A robot's column must turn 187° either way before it is stopped, which is more than one turn. A loose stop between column and base makes that possible: the column pushes it along until it meets the base.

From the column's axis, and up from the base's machined top:
- It turns on a 320 mm steel hub. A reducer case, 350 across, begins 31 above the base.
- The base's top is only 370 across. Beyond radius 190 all of the base but the posts lies at least 10 lower.
- The column carries two steel cups, 36 across, at radius 205 and 34 high. At zero their mouths stand at 142° and 218°.
- Two posts on the base, radius 240 to 276 and up to 51 high, have their faces at ±65°.
- The column's dog sweeps down to 16 high, and its flange to 54.
- A cup pushes with 63 kN at the drive's peak, and up to 175 kN as it folds in a crash.
- 100 a year.

The angles fix the finger. From a cup's mouth at 218° the column may turn 187°, to 405°, which is 45°. The post's face is at 65°, so the finger fills the 20° between.

It stands on a ring that turns in grease on the hub, bored 320.2 mm. The collar is 30 mm high and clears the reducer case by 1 mm. A flat web, whose top lies 13 mm above the base, passes under the dog and ends at radius 233, inside the posts. Only the finger goes on, to 276 mm, and rises to 51 mm.

The cup pushes at 205 mm and the post holds at about 258. When the cup folds, the post takes 175 × 205 / 258 = 139 kN. Bending at radius 234 is 139 kN × 24 mm / 39,700 mm³ = 84 MPa.

Ductile iron bears that and runs well on a greased steel hub. Sand casting gives ring and finger in one piece. The sole, collar, bore, both flanks and the finger's underside are machined.

The ring is weaker than the finger. I estimate 95 MPa there at the drive's peak, still to be tested, and 2.8 times as much when a cup folds. That comes near yield, so the ring is inspected after a crash.

CAD program (CadQuery, mm):

```python
"""Trailing stop. A collar that turns in grease round the hub of the column's reducer, with a wide web under the dog's path and a finger that stands up into it."""

import math
import cadquery as cq


def polar(radius, angle):
    return radius * math.cos(math.radians(angle)), radius * math.sin(math.radians(angle))


def span(width, middle=0):
    return middle - width / 2, middle + width / 2


STOCK = 4  # on cast faces that are machined
TOOLING_D = 7  # holes by which a piece is screwed to the machine's table
DRAFT = math.tan(math.radians(2))
MAIN_HUB, MAIN_BODY = 320, 350

# the column turns more than once round, so it is stopped by the finger of a loose ring
COLLAR, SOLE, RIM, WEB = 30, 380, 233, 13
FINGER, FLANK = (178, 276), (186, 290)
HALF, HIGH = 10, 51
HOLES_D = 424


def turned(profile):
    """Revolves (radius, height) about Z."""
    return cq.Workplane("XZ").polyline(profile).close().revolve(360, (0, 0), (0, 1))


def sector(inner, outer, start, end, z, height, slope=0):
    """A part of a ring between two angles; with a slope it grows on all sides, away from the face."""
    outlines = []
    for lift in (0, height):
        more = abs(lift) * slope
        r1, r2 = inner - more, outer + more
        wider1, wider2 = (math.degrees(math.asin(more / r)) for r in (r1, r2))
        middle = (start + end) / 2
        outlines.append(
            cq.Workplane("XY", origin=(0, 0, z + lift))
            .moveTo(*polar(r1, start - wider1))
            .threePointArc(polar(r1, middle), polar(r1, end + wider1))
            .lineTo(*polar(r2, end + wider2))
            .threePointArc(polar(r2, middle), polar(r2, start - wider2))
            .close()
            .val()
        )
    return cq.Workplane(obj=cq.Solid.makeLoft(outlines, True))


TRAILING_BORE, FLANK_CUT = MAIN_HUB + 0.2, 15.875


def trailing_skin():
    inside, collar, crown = MAIN_HUB / 2 - STOCK, MAIN_BODY / 2 - 2, COLLAR + STOCK
    ring = turned([(inside, -STOCK), (RIM, -STOCK), (RIM - 1, WEB), (collar, WEB), (collar - 1, crown), (inside + 1.5, crown)])
    ring = (
        ring.edges("%CIRCLE")
        .filter(lambda e: abs(e.radius() - collar) < 0.01)
        .fillet(3)
    )
    finger = sector(*FINGER, *span(2 * HALF + 0.8), HIGH, -HIGH - STOCK, DRAFT)
    root = sector(collar - 6, collar + 10, *span(2 * HALF - 2), COLLAR - 2, WEB - COLLAR, DRAFT)
    return ring.union(finger).union(root)


(near, far), under = FLANK, WEB + 1
bore_r = TRAILING_BORE / 2

stop = (
    trailing_skin()
    .cut(cq.Workplane("XY", origin=(0, 0, -STOCK)).circle(SOLE / 2).extrude(STOCK))
    .cut(cq.Workplane("XY", origin=(0, 0, COLLAR)).circle(MAIN_BODY / 2).extrude(STOCK))
    # a bore with a lead-in
    .cut(turned([(0, COLLAR), (bore_r + 0.8, COLLAR), (bore_r, COLLAR - 0.8), (bore_r, 0), (0, 0)]))
    .cut(
        cq.Workplane("XY", origin=(0, 0, -STOCK))
        .polarArray(HOLES_D / 2, 30, 360, 6)
        .circle(TOOLING_D / 2)
        .extrude(WEB + STOCK)
    )
)

for side in (-1, 1):  # flanks for the buffers and for the posts
    stop = stop.cut(
        cq.Workplane("XY", origin=(0, 0, under))
        .center((near + far) / 2, side * FLANK_CUT / 2)
        .slot2D(far - near + FLANK_CUT, FLANK_CUT)
        .extrude(HIGH)
        .rotate((0, 0, 0), (0, 0, 1), side * HALF)
    )

stop = stop.cut(turned([(RIM + 1, -STOCK), (far, -STOCK), (far, under + 1), (RIM + 1, under + 1)]))

result = stop
```
